If the control fails, something solid must end the cameras' tilt at 35° down and 95° up. Design that fixed stop; 200 a year.

Datum: the tilt axis, level, and the middle plane of a 6 mm steel cam that turns on it. The cam's rim has a radius of at most 33 mm. Two lugs on it reach 39 mm. They are cut to land flat on faces 8 mm above and 8 mm below the axis, behind it. A vertical plate stands 62 mm behind the axis, with room for a foot 30 mm wide and 16 high, and takes M4 screws from its far side at 10 mm to each side of the plane.

An M5 switch must pass along the middle of the stop and see the cam's rim from 33.5 mm. The rim of a worm wheel, 39.5 mm in radius, begins 13 mm to one side of the plane. Tilt torque is at most 16 N m. Inside a sealed head.

The two landing faces are 16 mm apart, so I cut the stop from 16 mm plate: the rolled faces meet the lugs and need no machining. 6061 is hard enough, as the contact shows. A lug overlaps the nose by 3.7 mm over 6 mm of width, and 16 N m at 36 mm is 441 N, or 20 MPa.

In plan it is a T. The foot is 30 mm wide and 16 deep, which gives the two M4 threads their 10 mm of depth. At full width the nose would run into the worm wheel, so it narrows to 14 mm. It ends 34.5 mm from the axis, 1.5 clear of the cam's rim.

A 5.5 mm hole runs right through for the switch.

The blow tips the foot about its edge: 441 x 25.7 / 8 / 2 = 710 N for each screw, which an M4 carries.

The part in CadQuery (millimetres):

```python
"""Tilt stop. The cam's lugs meet its nose from above and from below; the tilt home switch looks through it.

The origin lies on the plate's face, in the cam's middle plane, level with the tilt axis and 62 mm behind it. The nose points to -y, and z is up.
"""

from math import radians, tan
import cadquery as cq

SIDES = (1, -1)  # left, right
PITCH = {3: 0.5, 4: 0.7, 5: 0.8, 6: 1, 8: 1.25, 10: 1.5, 12: 1.75}
CLEAR = {3: 3.4, 4: 4.5, 5: 5.5, 6: 6.6, 8: 9}
HEAD_MID = 20
GEAR_FLANGE = 66
REAR_PLATE_Y = 82
HEAD_THREAD = 10
TILT_STOP_H = 16
TILT_STOP_FOOT = (30, 16)
TILT_STOP_NOSE = (14, GEAR_FLANGE / 2 + 1.5)
TILT_STOP_SCREWS = 10


def tapped(d, depth):
    """Blind threads, with the tap drill's run-out and point under them."""
    core, deep = d - PITCH[d], depth + 2 * PITCH[d]
    point = core / 2 / tan(radians(59))
    return (
        cq.Workplane("XY")
        .polyline([
            (0, 0),
            (d / 2, 0),
            (d / 2, -depth),
            (core / 2, -depth),
            (core / 2, -deep),
            (0, -deep - point),
        ])
        .close()
        .revolve(360, (0, 0), (0, 1))
    )


(foot, depth), (nose, radius) = TILT_STOP_FOOT, TILT_STOP_NOSE
reach = REAR_PLATE_Y - HEAD_MID - radius
half = [(foot / 2, 0), (foot / 2, -depth), (nose / 2, -depth), (nose / 2, -reach)]
stop = (
    cq.Workplane("XY", origin=(0, 0, -TILT_STOP_H / 2))
    .polyline(half + [(-x, y) for x, y in half[::-1]])
    .close()
    .extrude(TILT_STOP_H)
    .edges("|Z")
    .fillet(1)
    .cut(cq.Workplane("XZ").circle(CLEAR[5] / 2).extrude(reach))
)
for s in SIDES:
    stop = stop.cut(tapped(4, HEAD_THREAD).translate((s * TILT_STOP_SCREWS, 0, 0)))

result = stop
```
